The front left corner of a robot's equipment deck overhangs a battery pack and needs a prop that comes away quickly, because the pack slides out forwards past it. The deck's underside is 68 mm above the baseplate. The pack's top is 62 mm above the baseplate, and its nearest corner lies 7.5 mm behind the deck's front edge.

From the deck's front left corner, two M4 countersunk screws come down through the 12 mm deck at 8 mm to the right, 31 and 45 mm back. Their threads must be in the prop, and no tool can reach below. When the air cylinder on the deck pulls its weapon back, the corner presses down with about 200 N. One prop, working indoors.

Only 6 mm is free between pack and deck, so the prop is a thin sheet angle: an upright in front of the pack and a flange that reaches back over it. Two clinch nuts pressed into 5.4 mm holes give the screws their threads. Flange and nuts together take 4 mm, leaving 2 mm to the pack.

The upright stands on the baseplate by its lower edge and isn't fastened there. Two screws from above therefore free the whole leg, which then draws out forwards.

I use 2 mm 5052 aluminium, which folds at a 2 mm inside radius. The upright is 38 mm wide and 68 mm high, but it stands out 22 mm to the left of the deck, so the deck presses only on its right-hand 16 mm. Even that strip alone, with both ends free to turn, would buckle at about 1.6 kN, far above 200 N. The flange is 52 mm long, to carry both screws. One laser-cut blank and one fold make it.

The model, in FreeCAD:

```python
"""Deck leg. Props the deck's front left corner, in front of the battery pack.

The origin is on the baseplate, at the middle of the upright's front face; x points right, y back and z up.
The deck's front left corner is at x = 3, y = -2. LEG_X, LEG_Y and LEG_SCREWS are places on the whole robot."""

import math
import FreeCAD as App
import Part
from FreeCAD import Vector

DOWN = Vector(0, 0, -1)
PLATE_T, PLATE_Z = 6, 36  # quarter-inch plywood in the 6 mm stock size
TOP = PLATE_Z + PLATE_T
DECK_Z = 110
LEG_X, LEG_W, LEG_T, LEG_Y, LEG_TOP = -138, 38, 2, -230, 52
LEG_SCREWS, CLINCH_HOLE = [(-127, -201), (-127, -187)], 5.4  # two screws from above free the leg, and the left pack behind it


height = DECK_Z - TOP
side = -LEG_W / 2
inner = LEG_T  # bend radii
outer = inner + LEG_T
bend_y, bend_z = outer, height - outer


def at(y, z):
    """A point on the leg's left side."""
    return Vector(side, y, z)


def bend(r):
    """The quarter arc of the bend with this radius, from the upright to the top."""
    d = r * math.sqrt(0.5)
    return Part.Arc(at(bend_y - r, bend_z), at(bend_y - d, bend_z + d), at(bend_y, bend_z + r)).toShape()


section = Part.Wire([
    Part.makeLine(at(0, 0), at(0, bend_z)),
    bend(outer),
    Part.makeLine(at(bend_y, height), at(LEG_TOP, height)),
    Part.makeLine(at(LEG_TOP, height), at(LEG_TOP, height - LEG_T)),
    Part.makeLine(at(LEG_TOP, height - LEG_T), at(bend_y, height - LEG_T)),
    bend(inner),
    Part.makeLine(at(LEG_T, bend_z), at(LEG_T, 0)),
    Part.makeLine(at(LEG_T, 0), at(0, 0)),
])
leg = Part.Face(section).extrude(Vector(LEG_W, 0, 0))
for x, y in LEG_SCREWS:
    leg = leg.cut(Part.makeCylinder(CLINCH_HOLE / 2, LEG_T, Vector(x - LEG_X, y - LEG_Y, height), DOWN))

result = leg
Part.show(result)
```
